A spray drone's chemical tank is filled through a neck that this cap closes by hand, in wet gloves, with about 3 N m. Measured down from the neck's mouth, the neck is 104 mm outside and 46 mm tall on its axis (it leans 12°, so on one side the tank's top is only 35 mm down, with a 6 mm fillet at the neck's foot), with a right-hand thread ridge of 5 mm pitch, 1.6 mm high and 1.7 mm wide at its crest, starting at 6 mm; on the mouth lie a strainer's rim, 84.5 mm across and 1.5 mm thick, and round it a sponge gasket, 105.6 mm outside, that seals when squeezed from 3 to 2 mm. While the pump draws 5 litres a minute, air must enter through an umbrella valve with a 3 mm stem and a 16 mm disc, made for a 3 mm wall; 2,000 a year, in sun and crop chemicals.

Polypropylene stands up to the chemicals, but plain grades turn brittle in the sun, so the cap is moulded in a black, UV-stabilised one. Its thread is cut on the lathe afterwards, so the mould needs no unscrewing core. The groove has 0.3 mm of play round the neck's ridge, and a relief above it lets the tool run out. Above that, a 104.6 mm bore grips the gasket's edge.

For wet gloves there are six ribs, 16 mm wide and 126 mm across. At that radius 3 N m takes only 48 N in all. The ribs are hollow from below, so that thick plastic does not sink.

The top is 3 mm thick, as the valve needs. Three 2 mm holes round its stem lie under the disc. 5 litres a minute through them is about 9 m/s, a small loss for air. A skirt covers the neck down to 31 mm from the mouth and keeps dirt off the thread. On the neck's short side it clears the fillet by just under 1 mm, so it can't be longer.

The part in FreeCAD (millimetres):

```python
"""Filler cap."""

import math
import FreeCAD as App
import Part
from FreeCAD import Vector


def tan(degrees):
    return math.tan(math.radians(degrees))


DRAFT = 1
NECK_D = 104
NECK_PITCH, RIDGE_H, RIDGE_CREST, RIDGE_FLANK, RIDGE_FROM, RIDGE_PLAY = 5, 1.6, 1.7, 15, 6, 0.3  # the neck's thread, and its play in the cap
CAP_RELIEF = (3, 8)
CAP_D, CAP_SKIRT_D, CAP_H, CAP_SKIRT_H, CAP_TOP = 113, 111, 36, 14, 3
CAP_RIBS, CAP_RIB_D, CAP_RIB_W, CAP_RIB_RISE, CAP_RIB_BEVEL = 6, 126, 16, 3, 3.5
FILLER_GAP = 2
VENT_STEM = 3
VENT_HOLE = 2
VENT_CIRCLE = 10

ORIGIN = Vector(0, 0, 0)
UP = Vector(0, 0, 1)


def oblong(x0, x1, y0, y1, z):
    return Part.makePolygon([Vector(x0, y0, z), Vector(x1, y0, z), Vector(x1, y1, z), Vector(x0, y1, z), Vector(x0, y0, z)])


def walls(x0, x1, y0, y1, levels, lean):
    """A prism whose sides pass through the oblong at the first level and lean inward toward the second level."""
    inset = abs(levels[1] - levels[0]) * tan(lean)
    return Part.makeLoft([oblong(x0, x1, y0, y1, levels[0]),
                          oblong(x0 + inset, x1 - inset, y0 + inset, y1 - inset, levels[1])], True, True)


def turned(profile):
    """A solid of revolution from (diameter, place along the axis)."""
    points = [Vector(d / 2, 0, at) for d, at in profile]
    return Part.Face(Part.makePolygon(points + points[:1])).revolve(ORIGIN, UP, 360)


def polar(shape, count):
    return [shape.rotated(ORIGIN, UP, 360 * i / count) for i in range(count)]


def neck_thread(d, half_turns, play=0):
    """The right-hand ridge of a neck whose mouth lies on z = 0; with play, the groove in its cap."""
    root, crest, half = d / 2 - 0.2, d / 2 + RIDGE_H + play, RIDGE_CREST / 2 + play
    foot = half + (crest - root) * tan(RIDGE_FLANK)
    profile = Part.makePolygon([Vector(root, 0, -foot), Vector(crest, 0, -half), Vector(crest, 0, half),
                                Vector(root, 0, foot), Vector(root, 0, -foot)])
    helix = Part.makeHelix(NECK_PITCH, NECK_PITCH / 2, d / 2)
    ridge = Part.Wire(helix).makePipeShell([profile], True, True)
    return [ridge.rotated(ORIGIN, UP, 90 + 180 * k).translated(Vector(0, 0, -RIDGE_FROM - k * NECK_PITCH / 2)) for k in half_turns]


CAP_RIM = CAP_TOP - CAP_H
CAP_WAIST = CAP_RIM + CAP_SKIRT_H


def cap_thread(d, depth, gap):
    """What the lathe takes out of a cap whose floor lies on z = 0, gap over the neck: bore, chamfered relief and groove."""
    bore, relief = d + 2 * RIDGE_PLAY, d + 2 * (RIDGE_H + RIDGE_PLAY) + 0.2
    grooves = neck_thread(d, range(0, math.ceil(2 * depth / NECK_PITCH) - 1), RIDGE_PLAY)
    hollow = turned([(0, -1), (bore, -1), (bore, -CAP_RELIEF[0]), (relief, -CAP_RELIEF[0]), (relief, -CAP_RELIEF[1]),
                     (bore, (bore - relief) / 2 - CAP_RELIEF[1]), (bore, -depth - 1), (0, -depth - 1)])
    # the seam of the bore lies clear of the point where the groove's edge runs out of the chamfer
    return [hollow.rotated(ORIGIN, UP, 45), *[groove.translated(Vector(0, 0, -gap)) for groove in grooves]]


def filler_cap_moulding():
    hollow = walls(CAP_SKIRT_D / 2 + 1.2, CAP_RIB_D / 2 - 2.2, 2.2 - CAP_RIB_W / 2, CAP_RIB_W / 2 - 2.2,
                   (CAP_WAIST, CAP_TOP / 2), DRAFT)
    rib_top = CAP_TOP + CAP_RIB_RISE
    rib = walls(NECK_D / 2 + 1, CAP_RIB_D / 2, -CAP_RIB_W / 2, CAP_RIB_W / 2, (CAP_WAIST, rib_top), DRAFT)
    rib = rib.makeChamfer(CAP_RIB_BEVEL, [e for e in rib.Edges if e.CenterOfMass.z > rib_top - 0.01])

    part = turned([(0, 0), (NECK_D, 0), (NECK_D + 0.4, CAP_WAIST), (CAP_SKIRT_D - 3, CAP_WAIST), (CAP_SKIRT_D - 2.6, CAP_RIM),
                   (CAP_SKIRT_D, CAP_RIM), (CAP_SKIRT_D + 0.4, CAP_WAIST), (CAP_D, CAP_WAIST), (CAP_D - 0.8, CAP_TOP - 2), (CAP_D - 5, CAP_TOP), (0, CAP_TOP)])
    part = part.multiFuse(polar(rib, CAP_RIBS)).removeSplitter()
    for pocket in polar(hollow, CAP_RIBS):
        part = part.cut(pocket)

    part = part.cut(Part.makeCylinder(VENT_STEM / 2, CAP_TOP + 2, Vector(0, 0, -1)))
    vent = Part.makeCylinder(VENT_HOLE / 2, CAP_TOP + 2, Vector(VENT_CIRCLE / 2, 0, -1))
    for hole in polar(vent, 3):
        part = part.cut(hole)
    return part


part = filler_cap_moulding()
for cut in cap_thread(NECK_D, -CAP_WAIST, FILLER_GAP):
    part = part.cut(cut)

result = part
Part.show(result)
```
